One leg of a walking exoskeleton hangs on this bar, which slides out of the pelvic beam to suit the wearer's hips. Please design it for both sides, 200 a year.

Datum: the machine's middle plane at the narrowest setting, x outward, on the channel's centre line. The channel is 40.1 mm high, reaches 16.5 mm forward and 16.1 mm back, and ends at x = 124. The bar moves out by 57 mm. M8 clamp screws come up through slots in the channel's floor, at x = 20 and 55.

An upright 12 mm hinge pin stands at x = 160, in two plain bushes 14 mm across and 20 mm long. The leg's bracket embraces the bar there with jaws 40.2 mm apart. Its wall lies at x = 176 when shut, and must stop there and again after swinging outward by 90 degrees. A 6 mm lock pin passes at x = 138.

The hip drive twists the bar about its length with up to 150 Nm. Its faces rub at each setting.

This is a sliding bar, a hinge and a stop in one. I mill it from 7075-T6 and hard anodise it, because its faces rub in the channel. It is 174 mm long, 32 mm deep and 40 mm high, which leaves 0.1 mm of play in height.

The hinge end does the stopping. Its front corner is left nearly square, so the bracket's wall lands flat on the end face when shut. The rear corner is rounded at 16.5 mm about a point 0.5 mm inward and 0.5 mm forward of the hinge, so the wall, 16 mm from the pin, can swing round and land on the back face after 90 degrees.

Upright pockets save mass. Beyond the clamp screws the side walls are 5 mm. There 150 Nm acts as 5.6 kN up and down on walls 27 mm apart, and bends them to about 140 MPa over the 67 mm pocket. The inner pockets, which stay in the beam, have 3 mm walls. The M8 thread at x = 55 runs through the full height. The one at x = 20 is cut at mid-height by a 12 mm cross hole, which leaves 14 mm of thread at each face, 1.75 times the screw's diameter and enough in 7075. Turned over, the same bar fits the other side.

The part in build123d (millimetres):

```python
"""Width slide. The square corner of its nose stops the entry hinge shut, its back face stops it open. z = 0 is its middle; the channel's centre line lies at y = 148, with y to the back."""

import math
from collections import namedtuple
from build123d import *

HINGE_BUSH = 14
LOCK_D = 6
SLIDE_HALF, SLIDE_NOSE, WIDTH_SCREWS = 20, 16, (20, 55)
ENTRY_X = 160
ENTRY_Y = 148
ENTRY_LOCK_X = 138
PITCH = {3: 0.5, 4: 0.7, 5: 0.8, 6: 1, 8: 1.25}
Y = Vector(0, 1, 0)
Z = Vector(0, 0, 1)
CUT = Mode.SUBTRACT


def rounded_corner(before, corner, after):
    """Start, middle and end of the arc that rounds a corner (u, v, r); the corner alone if it has no r."""
    p = Vector(*corner[:2])
    if len(corner) < 3 or not corner[2]:
        return [p]
    a, b = (Vector(*before[:2]) - p).normalized(), (Vector(*after[:2]) - p).normalized()
    half, r = math.acos(a.dot(b)) / 2, corner[2]
    return [p + a * (r / math.tan(half)), p + (a + b).normalized() * (r / math.sin(half) - r), p + b * (r / math.tan(half))]


def closed(stations):
    edges = []
    for here, following in zip(stations, stations[1:] + stations[:1]):
        if len(here) == 3:
            edges.append(Edge.make_three_point_arc(*here))
        if (here[-1] - following[0]).length > 1e-6:
            edges.append(Edge.make_line(here[-1], following[0]))
    face = Face(Wire(edges))
    return face if face.normal_at().Z > 0 else -face


def outline(*corners):
    """A sketch through corners (u, v), or (u, v, r) where they are rounded."""
    return closed([rounded_corner(corners[k - 1], c, corners[(k + 1) % len(corners)]) for k, c in enumerate(corners)])


def rect(u0, u1, v0, v1, r=0):
    return outline((u0, v0, r), (u1, v0, r), (u1, v1, r), (u0, v1, r))


def pad_z(sketch, z0, z1, mode=Mode.ADD):
    """Extrudes a sketch in (x, y) from z0 to z1."""
    extrude(Plane.XY.offset(z0) * sketch, z1 - z0, dir=Z, mode=mode)


Bore = namedtuple("Bore", "kind at way d depth sink blind")
HOLE_TABLE = []


def hole(at, way, d, depth, kind="drill", sink=0, blind=False):
    """A hole from its mouth along a way. kind: drill, ream, socket (reamed down to the drill's point), bore, flat, tap or mouth (the far end of another); sink: diameter of a 90 degree mouth."""
    HOLE_TABLE.append(Bore(kind, tuple(at), tuple(way), d, depth, sink, blind))
    r = d / 2
    corners = [(0, 0), *([(sink / 2, 0), (r, sink / 2 - r)] if sink else [(r, 0)]), (r, depth)]
    if blind and kind in ("tap", "ream"):
        r, depth = (round(d - PITCH[d], 1) / 2, depth + 3 * PITCH[d]) if kind == "tap" else (r - 0.25, depth + 1)
        corners += [(r, corners[-1][1]), (r, depth)]
    corners.append((0, depth + (0.6 * r if blind else 0)))
    plane = Plane(at, z_dir=way)
    revolve(plane * (Plane.XZ * outline(*corners)), Axis(at, way), mode=CUT)


def tapped(at, way, m, depth, blind=True):
    hole(at, way, m, depth, "tap", blind=blind)


def reamed(at, way, d, depth, blind=False):
    """H7, with a lead-in."""
    hole(at, way, d, depth, "ream", d + 0.8, blind)


front, back, nose = ENTRY_Y - SLIDE_NOSE, ENTRY_Y + SLIDE_NOSE, ENTRY_X + SLIDE_NOSE
with BuildPart() as part:
    pad_z(outline((2, front, 2), (nose, front, 1), (nose, back, SLIDE_NOSE + 0.5), (2, back, 2)), -SLIDE_HALF, SLIDE_HALF)
    for x0, x1, wall in ((-20, WIDTH_SCREWS[0] - 6.5, 3), (WIDTH_SCREWS[0] + 6.5, WIDTH_SCREWS[1] - 8, 3), (WIDTH_SCREWS[1] + 8, ENTRY_LOCK_X - 8, 5)):
        pad_z(rect(x0, x1, front + wall, back - wall, 7), -SLIDE_HALF, SLIDE_HALF, CUT)
    for x in (WIDTH_SCREWS[0], sum(WIDTH_SCREWS) / 2):   # along the neutral axis, where it stays in the beam
        hole((x, front, 0), Y, 12, back - front)
    reamed((ENTRY_X, ENTRY_Y, SLIDE_HALF), -Z, HINGE_BUSH, 2 * SLIDE_HALF)
    hole((ENTRY_LOCK_X, ENTRY_Y, SLIDE_HALF), -Z, LOCK_D + 0.1, 2 * SLIDE_HALF, sink=LOCK_D + 1)
    for x in WIDTH_SCREWS:
        tapped((x, ENTRY_Y, SLIDE_HALF), -Z, 8, 2 * SLIDE_HALF, False)

result = part.part
```
